- Compound gear in the middle of a micro servo's train. Datum: the top of its seat, a horseshoe 3.6 mm across, cut off 0.7 mm from the axis on the driving side; z up.
- It turns on a 1 mm steel axle that is fitted after it; until then it must stay within 0.4 mm of the axle's line.
- Driven from 5.7 mm away by 10 teeth, module 0.2, 25°, shift +0.35, 2.5 mm over tips, z -0.4 to 0.7. The wheel below that pinion has its top at z -0.4.
- Drives, on the same centre distance, 23 teeth, module 0.38, 25°, shift -0.35, 9.2 mm over tips, z 0.9 to 2.6.
- The output gear's hub, 3.4 mm across, rests on it at z 2.85.
- Free radius 5.0 mm up to z 1.1.
- 900 rpm, 18 mN m at stall, both ways; 200,000 a year.

What sets this gear apart is that its shaft comes last. A recess in the underside, 3.9 mm across and 0.15 deep, drops over the horseshoe and holds the gear within 0.15 mm sideways, and about 0.35 mm away from the cut-off side. The axle may need a nudge to find the 1.04 mm bore.

Teeth follow from the distance: 2 x 5.7 / 0.2 - 10 = 47 on the wheel, 2 x 5.7 / 0.38 - 23 = 7 on the pinion. Seven coarse teeth need the +0.35 shift, and leave 0.51 mm of hub round the bore. The pinion pushes with 18 / 1.33 = 13.5 N.

The wheel is 0.8 mm thick and clears its neighbours above and below by 0.25 mm. The pinion runs on to z 2.85, where its end carries the output gear.

POM, injection moulded, with teeth and bore in one mould half and three sunk gates on the underside.

The part in FreeCAD (millimetres):

```python
"""Second gear. Here z = 0 is the wheel's underside, 0.15 below the brief's datum, the top of the seat."""

import FreeCAD as App
import Part
from FreeCAD import Vector
from math import acos, cos, pi, radians, sin, tan

GATE_WELL_D = 1.3
GATE_WELL_DEPTH = 0.15
SMALL_LEAD_IN = 0.15
DECK = 16.5
ROOT_ROUND, FULL_ROUND = 0.15, 0.35


class Stage:
    def __init__(self, pinion, wheel, module, width, shift, pinion_addendum, wheel_addendum, wheel_round):
        self.pinion, self.wheel = pinion, wheel
        self.module, self.width, self.shift = module, width, shift
        self.pinion_addendum, self.wheel_addendum = pinion_addendum, wheel_addendum
        self.wheel_round = wheel_round


# Behind each stage: its contact ratio as drawn and with all play taken up, and the bending stress in its roots at stall,
# where one tooth carries all
STAGES = [
    Stage(9, 47, 0.2, 0.8, 0.35, 0.9, 1.15, ROOT_ROUND),  # 1.38, 1.21; 11 MPa
    Stage(10, 47, 0.2, 0.8, 0.35, 0.9, 1.1, ROOT_ROUND),  # 1.35, 1.19; 45 MPa
    Stage(7, 23, 0.38, 1.7, 0.35, 0.88, 1, FULL_ROUND),  # 1.20, 1.11; 43 MPa
    Stage(7, 23, 0.38, 4.6, 0.35, 0.88, 1, FULL_ROUND),  # 1.20, 1.07; 47 MPa
]
PRESSURE_ANGLE, BACKLASH, TIP_CLEARANCE = 25, 0.03, 0.05
GEAR_SEAT_H = 0.1
WHEEL_GAP = 0.25
GEAR_FEET = [DECK + GEAR_SEAT_H + sum(stage.width + WHEEL_GAP for stage in STAGES[:k]) for k in range(4)]  # the wheels' undersides
GEAR_GATES, GEAR_GATE_R = 3, 3
RUNNING_PLAY = 0.04
AXLE_D = 1
HORSESHOE_D = 3.6
PILOT_H = 0.15


def rims(part, z, d):
    """The round edges of diameter d at height z."""
    return [
        e for e in part.Edges
        if isinstance(e.Curve, Part.Circle)
        and abs(e.BoundBox.ZMin - z) < 1e-4
        and abs(e.BoundBox.ZMax - z) < 1e-4
        and abs(2 * e.Curve.Radius - d) < 1e-3
    ]


def teeth_outline(z, stage, pinion):
    """A stage's pinion or wheel at height z: involute teeth with round roots, one of them along +x."""
    module, teeth, shift = (stage.module, stage.pinion, stage.shift) if pinion else (stage.module, stage.wheel, -stage.shift)
    own, mate = (stage.pinion_addendum, stage.wheel_addendum) if pinion else (stage.wheel_addendum, stage.pinion_addendum)
    alpha, pitch_r, step = radians(PRESSURE_ANGLE), module * teeth / 2, 2 * pi / teeth
    base_r, tip_r, foot_r = pitch_r * cos(alpha), pitch_r + module * (shift + own), pitch_r + module * (shift - mate)
    thickness = module * (pi / 2 + 2 * shift * tan(alpha)) - BACKLASH / 2
    round_r = foot_r + (ROOT_ROUND if pinion else stage.wheel_round) * module
    start_r = max(base_r, round_r)

    def flank(r, side, turn):
        roll = acos(min(base_r / r, 1))
        half = thickness / (2 * pitch_r) + tan(alpha) - alpha - tan(roll) + roll
        angle = turn + side * half
        return Vector(r * cos(angle), r * sin(angle), z)

    def involute(radii, side, turn):
        curve = Part.BSplineCurve()
        curve.interpolate([flank(r, side, turn) for r in radii])
        return curve.toShape()

    radii = [start_r + (tip_r - start_r) * (k / 4) ** 1.5 for k in range(5)]
    edges = []
    for turn in (k * step for k in range(teeth)):
        if start_r > round_r:
            edges.append(Part.LineSegment(flank(round_r, -1, turn), flank(start_r, -1, turn)).toShape())
        edges.append(involute(radii, -1, turn))
        edges.append(Part.Arc(flank(tip_r, -1, turn), flank(tip_r, 0, turn), flank(tip_r, 1, turn)).toShape())
        edges.append(involute(radii[::-1], 1, turn))
        if start_r > round_r:
            edges.append(Part.LineSegment(flank(start_r, 1, turn), flank(round_r, 1, turn)).toShape())
        edges.append(Part.Arc(
            flank(round_r, 1, turn),
            flank(foot_r - TIP_CLEARANCE, 0, turn + step / 2),
            flank(round_r, -1, turn + step),
        ).toShape())
    return Part.Face(Part.Wire(edges))


k = 1
top = GEAR_FEET[3]
axle_d = AXLE_D
pilot_d = HORSESHOE_D + 2 * SMALL_LEAD_IN

width = STAGES[k].width
height = top - GEAR_FEET[k]
wheel = teeth_outline(0, STAGES[k], False).extrude(Vector(0, 0, width))
pinion = teeth_outline(width, STAGES[k + 1], True).extrude(Vector(0, 0, height - width))
gear = wheel.fuse(pinion).removeSplitter()

gear = gear.cut(Part.makeCylinder(pilot_d / 2, PILOT_H))
for i in range(GEAR_GATES):
    angle = 2 * pi * i / GEAR_GATES
    gate = Vector(GEAR_GATE_R * cos(angle), GEAR_GATE_R * sin(angle), 0)
    gear = gear.cut(Part.makeCylinder(GATE_WELL_D / 2, GATE_WELL_DEPTH, gate))
gear = gear.removeSplitter()
gear = gear.cut(Part.makeCylinder((axle_d + RUNNING_PLAY) / 2, height + 2, Vector(0, 0, -1)))
gear = gear.makeChamfer(SMALL_LEAD_IN, rims(gear, PILOT_H, axle_d + RUNNING_PLAY))

result = gear
Part.show(result)
```
